- Joins two legs of a machine cabinet at front or rear, near the floor or under the table; 24 a year.
- The legs are 76.2 mm square, with 704.6 mm between their faces. The rail's outer face lies flush with theirs.
- A 1.5 mm cover panel lies on that face. It is held by up to two M5 screws, 142 mm each side of the rail's middle and at half its height. The panel comes off for service, from outside only.
- At the front, uprights carrying a control box and a parts feeder stand between the lower and upper rail. Worst case: 450 N downward at mid-length of one rail.
- Indoor workshop, some oil.

The rail is a beam with a thread problem: its inside can't be reached once the frame is closed. Square tube in S235, 38.1 mm with a 3.2 mm wall, is sawn to 704.6 mm and welded between the legs.

Taken as simply supported, it sees 450 x 704.6/4 = 79 N m. With a section modulus of 4,450 mm³ that is 18 MPa, so stiffness and weldability matter more than strength.

The wall is too thin for a good M5 thread, so two 7 mm holes take blind rivet nuts. They sit 284 mm apart at half height, on the neutral axis, where they hardly weaken the beam. Only the outer wall is pierced. The holes are drilled from a template after welding, because weld shrinkage would shift them against the panel.

CAD program (CadQuery, mm):

```python
"""Long rail."""

import cadquery as cq

INCH = 25.4
SHEET = 1.52
WIDTH = 860
FRAME_X = WIDTH / 2 - SHEET
LEG, RAIL, TUBE_WALL, TUBE_R = 3 * INCH, 1.5 * INCH, INCH / 8, 5
LEG_X = FRAME_X - LEG / 2
RIVET_NUT = {5: (7, 12), 8: (11, 16)}  # flush rivet nuts by thread: diameter, length; this rail takes M5 only
RAIL_SCREW_X = 142


def tube(size, length):
    inside = size - 2 * TUBE_WALL
    outer = cq.Workplane("XY").rect(size, size).extrude(length).edges("|Z").fillet(TUBE_R)
    inner = cq.Workplane("XY").rect(inside, inside).extrude(length).edges("|Z").fillet(TUBE_R - TUBE_WALL)
    return outer.cut(inner)


def rail(length, *holes):
    """Square tube along z, with holes for rivet nuts (thread, distance from its start) in the face toward -y."""
    part = tube(RAIL, length)
    for d, z in holes:
        part = (
            part.copyWorkplane(cq.Workplane("XZ", origin=(0, -RAIL / 2, z)))
            .circle(RIVET_NUT[d][0] / 2)
            .cutBlind(-TUBE_WALL)
        )
    return part


half = LEG_X - LEG / 2

result = rail(2 * half, (5, half - RAIL_SCREW_X), (5, half + RAIL_SCREW_X))
```
